Each jaw of a bag gripper swings through 45° on a shaft of its own. Measured along it from midway between them, two ball bearings with 20 mm bore and 24 mm wide inner rings are centred at ±120 mm; between them an 8 mm thick jaw plate, 196 mm wide, bolts on with M8 screws 25 mm long at ±25 and ±75 mm, its inner face 11 mm from the axis. A 15 mm thick crank, bored 20 mm, sits from −162 to −147 mm and is held by a 6 mm cross pin. The link on it is centred at −168 mm, and its line of pull passes 41.4 mm from the shaft's axis at the least; if one air cylinder fails, the other drives both jaws through that crank with up to 158 Nm.

Where the cross pin weakens the 20 mm journal, 158 Nm gives about 135 MPa of shear. The journal is loaded worst in the bearing beside the crank: there the link's 3.8 kN, 48 mm out from the bearing's middle, also bends it with 183 Nm. That gives 233 MPa of bending and 101 MPa of shear, together as much as 291 MPa of tension. C45 bears that narrowly, since even normalised it yields at no less than 305 MPa; mild steel, at about 235 MPa, would yield.

I turn the shaft from 32 mm bright bar, 297 mm long. The thick middle is 216 mm long, exactly the distance between the bearings' inner rings, so its shoulders locate the shaft endways and no collars are needed. Both ends are 20 mm; the longer one reaches out to the crank.

A flat milled 11 mm from the axis seats the jaw plate and keeps it from turning. Four M8 holes are tapped right through from it. Behind the flat 27 mm of steel remains, more than the 17 mm that the screws reach in. Flat and cross hole are cut in one set-up, so that crank and jaw keep their angle. The shaft is zinc plated.

The model, in CadQuery:

```python
"""Jaw shaft."""

import cadquery as cq


def row(pitch, count):
    return [(k - (count - 1) / 2) * pitch for k in range(count)]


LEAD_IN = 0.5
SPAR_X = 120
PILLOW_RING = 24
JOURNAL_D, JAW_SHAFT_D, JAW_FLAT, JAW_SHAFT_L, JAW_SCREWS = 20, 32, 11, 270, row(50, 4)
JAW_BODY = 2 * SPAR_X - PILLOW_RING
CRANK_T = 15
CRANK_X = -162
CROSS_PIN_D = 6

journal = (
    cq.Workplane("XY", origin=(0, 0, CRANK_X))
    .circle(JOURNAL_D / 2)
    .extrude(JAW_SHAFT_L / 2 - CRANK_X)
    .faces("<Z or >Z")
    .edges()
    .chamfer(LEAD_IN)
)
body = cq.Workplane("XY").circle(JAW_SHAFT_D / 2).extrude(JAW_BODY / 2, both=True)
seat = (
    cq.Workplane("XY")
    .box(JAW_SHAFT_D, 2 * JAW_SHAFT_D, JAW_BODY, centered=(False, True, True))
    .translate((JAW_FLAT, 0, 0))
)  # the jaw plate's seat
screws = (
    cq.Workplane("YZ")
    .pushPoints([(0, z) for z in JAW_SCREWS])
    .circle(8 / 2)
    .extrude(JAW_SHAFT_D, both=True)
)
cross_pin = (
    cq.Workplane("YZ")
    .center(0, CRANK_X + CRANK_T / 2)
    .circle(CROSS_PIN_D / 2)
    .extrude(JOURNAL_D, both=True)
)

result = journal.union(body).cut(seat).cut(screws).cut(cross_pin)
```
